Our name goes on the front of a painted iron book press, on a plate that customers see first. The seat for it is already there: an upright oval pad, 40 mm wide and 24 mm high, bent to a radius of 60 mm about a vertical axis. Measured from the pad's centre line, a tapped M2.5 hole lies 15.5° to each side at mid-height. The screws are 6 mm long with 5 mm round heads. The plate carries no load but gets wiped with damp cloths. Lettering is added later and is not part of this job. Make 1,000 a year.

Brass C260 sheet, 1 mm thick, bends to the pad without cracking, polishes well and stands damp cloths. I make the oval 41 × 25 mm, so it covers the pad's painted edge by 0.5 mm all round.

A blanking die would not pay for itself at 1,000 small ovals a year, so the outline and both holes are cut by laser. The plate is then rolled to a single inner radius of 60 mm, tumbled and polished.

The holes are 2.9 mm, which allows 0.4 mm for errors in rolling, and the 5 mm heads still cover them. Between each hole and the end of the oval there is more than 2 mm of metal.

The model, in CadQuery:

```python
"""Nameplate."""

import cadquery as cq

NAME_L, NAME_W, NAME_T, NAME_R = 41, 25, 1, 60
NAME_HOLE = 2.9
NAME_ANGLE = 15.5

plate = (
    cq.Workplane("XZ")
    .ellipse(NAME_L / 2, NAME_W / 2)
    .extrude(2 * NAME_R)
    .intersect(cq.Workplane("XY").cylinder(2 * NAME_W, NAME_R + NAME_T))
    .cut(cq.Workplane("XY").cylinder(2 * NAME_W, NAME_R))
)

pin = (
    cq.Workplane("XZ", origin=(0, -NAME_R - NAME_T, 0))
    .circle(NAME_HOLE / 2)
    .extrude(-2 * NAME_T)
)
for a in (-NAME_ANGLE, NAME_ANGLE):
    plate = plate.cut(pin.rotate((0, 0, 0), (0, 0, 1), a))

result = plate
```
